A technician calibrates a closed pipette with a small screwdriver from above, and this part passes the turn to a brass wheel inside. The wheel has 24 teeth of module 0.5 and 20° pressure angle, is 1.75 mm thick, lies on a plastic shelf and must turn half as fast. Measured up from the shelf's top, the part's axis stands 9 mm from the wheel's, over a blind hole 2.16 mm wide and 1.8 mm deep. The cap above has a 3.2 mm hole from 11.15 to 15.35 mm, ringed by a scale of 12 ticks. Screw bosses on both sides leave a space 7.2 mm across up to 4.6 mm, and 4.9 mm across above that. We need 5,000 a year.

Half speed on a 24-tooth wheel means 12 teeth of module 0.5. Their tips are 7 mm across and just pass between the bosses. The teeth are 1.95 mm high, 0.2 mm more than the wheel, so they mesh over its whole thickness.

Shelf and cap carry the ends. A 2 mm pilot, 1.6 mm long, stands in the shelf's hole without touching its floor, so the pinion's face carries the part. The shaft is about 4.2 mm thick to clear the upper bosses. It ends 0.2 mm under the cap, where a 3 mm journal goes on through the hole and finishes level with the scale. A slot 0.6 mm wide and 1 mm deep takes the screwdriver and serves as the pointer.

I mould it in one piece from PPS with 40% glass, which is stiff and holds small teeth to size. The mould parts under the pinion, so teeth, shaft and slot all draw one way.

The model, in CadQuery:

```python
"""Calibration screw. A pinion on the shelf, whose slotted end shows in the cap"""

import math
import cadquery as cq

DATUM_Z = 187.6
TUBE_Z = (111.5, 196.1)
MODULE = 0.5
SCREW_TEETH = 12
BACKLASH = 0.06
CAL_PILOT = (2, 1.6)
CAL_JOURNAL_D = 3
CAL_JOURNAL_Z = (205.5, 209.7)
KEY_T = 1.5
CAL_Z = DATUM_Z + KEY_T
CAL_FOOT_T = 1
CAL_SQUEEZED = 1.25
SHELF_T = 3
SHELF_Z = CAL_Z + CAL_FOOT_T + CAL_SQUEEZED
CAL_L, WHEEL_Z = TUBE_Z[1] - CAL_Z, SHELF_Z + SHELF_T - CAL_Z


def revolved(*outline):
    """A body of revolution about Z from (radius, z) corners."""
    return cq.Workplane("XZ").polyline(outline).close().revolve(360, (0, 0, 0), (0, 1, 0))


def polar(radius, angle):
    return radius * math.cos(math.radians(angle)), radius * math.sin(math.radians(angle))


def gear(teeth):
    """Involute teeth, 20 degrees, the first on +X."""
    pitch, angle = MODULE * teeth / 2, math.radians(20)
    radii = (pitch - 1.25 * MODULE, pitch, pitch + MODULE)
    rolls = [math.acos(min(pitch * math.cos(angle) / r, 1)) for r in radii]
    halves = [math.degrees((math.pi * MODULE / 2 - BACKLASH) / (2 * pitch) + math.tan(angle) - angle - math.tan(roll) + roll) for roll in rolls]
    step = 360 / teeth
    outline = cq.Workplane("XY").moveTo(*polar(radii[0], -halves[0]))
    for i in range(teeth):
        right, left = ([polar(r, i * step + side * half) for r, half in zip(radii, halves)] for side in (-1, 1))
        outline = (
            outline.threePointArc(right[1], right[2])
            .lineTo(*left[2])
            .threePointArc(left[1], left[0])
            .threePointArc(polar(radii[0], (i + 0.5) * step), polar(radii[0], (i + 1) * step - halves[0]))
        )
    return outline.close()


(pilot, depth), journal, (seat, top) = CAL_PILOT, CAL_JOURNAL_D / 2, (z - SHELF_Z - SHELF_T for z in CAL_JOURNAL_Z)
body = revolved((0, -depth), (pilot / 2, -depth), (pilot / 2, 0), (2.1, 0), (2, seat - 0.2), (journal + 0.02, seat - 0.2), (journal - 0.02, top), (0, top))
pinion = gear(SCREW_TEETH).extrude(CAL_L - WHEEL_Z + 0.2).rotate((0, 0, 0), (0, 0, 1), 180 / SCREW_TEETH)
slot = cq.Workplane("XY", origin=(0, 0, top)).box(CAL_JOURNAL_D + 1, 0.6, 2)

result = body.union(pinion).cut(slot)
```
